Background: a stacker's carriage is guided by four rollers that run inside steel channels and carry the tipping moment of the load.

- Track: two parallel flanges, 80 ±0.5 mm apart and 10 mm thick, of structural steel. The roller bears on one flange at a time and must turn free of the other.
- Bearing: 30 x 62 x 23.8 mm, its middle 14 mm inside the flanges' open edge. The inner ring stands still.
- From the bearing's middle, the channel's web is 18 mm away on one side and the carriage's plate 22 mm on the other.
- Radial load: 13.8 kN, at slow rolling speed. Side thrust is taken elsewhere.
- Dust, and no regular greasing of the track.
- Four in each truck, 8,000 a year.

A 79 mm outside diameter leaves 0.5 mm in the tightest track, so the roller never rubs on both flanges. The ring is 33 mm long: 14 mm toward the web and 19 mm toward the plate, which clears them by 4 and 3 mm. About 26 mm of it bears on the flange. The contact pressure is then 0.418 x √(13,800 x 206,000 / (26.5 x 39.5)) = 690 MPa, which calls for a hard surface.

I turn it from thick tube of bearing steel 100Cr6, harden it and grind it. The outer bearing ring turns under the load, so it is pressed into a 61.985 mm bore, against a shoulder on the web side. A circlip groove, 65 mm in diameter, holds it from the other side and leaves 7 mm of wall. Chamfers of 1.5 mm keep the roller's edges from digging into the track. Black oxide is the finish.

The model, in OpenSCAD:

```openscad
// Guide roller.

$fn = 180;

GUIDE_ROLLER_D = 79;
BEARING_W = 23.8;
BORE_GROOVE_W = 2.15;
SHOULDER = 3;
TIGHT = 0.015;
// the bearing's outside and width, the circlip's groove, and the hub's ends from the middle of the bearing
d = 62;
width = BEARING_W;
groove = 65;
ends = [-19, 14];

rim_chamfer = 1.5;
bore_chamfer = 0.5;
eps = 0.01;

// A round step on the z axis.
module disc(d, start, end) {
    translate([0, 0, start])
        cylinder(d = d, h = end - start);
}

// Bore, shoulder and circlip groove for a bearing
difference() {
    hull() {
        disc(GUIDE_ROLLER_D, ends[0] + rim_chamfer, ends[1] - rim_chamfer);
        disc(GUIDE_ROLLER_D - 2 * rim_chamfer, ends[0], ends[1]);
    }
    disc(d - 2 * SHOULDER, ends[0] - eps, ends[1] + eps);
    disc(d - TIGHT, ends[0] - eps, width / 2);
    disc(groove, -width / 2 - BORE_GROOVE_W, -width / 2);
    translate([0, 0, ends[0] - eps])
        cylinder(
            d1 = d - TIGHT + 2 * (bore_chamfer + eps),
            d2 = d - TIGHT,
            h = bore_chamfer + eps
        );
}
```
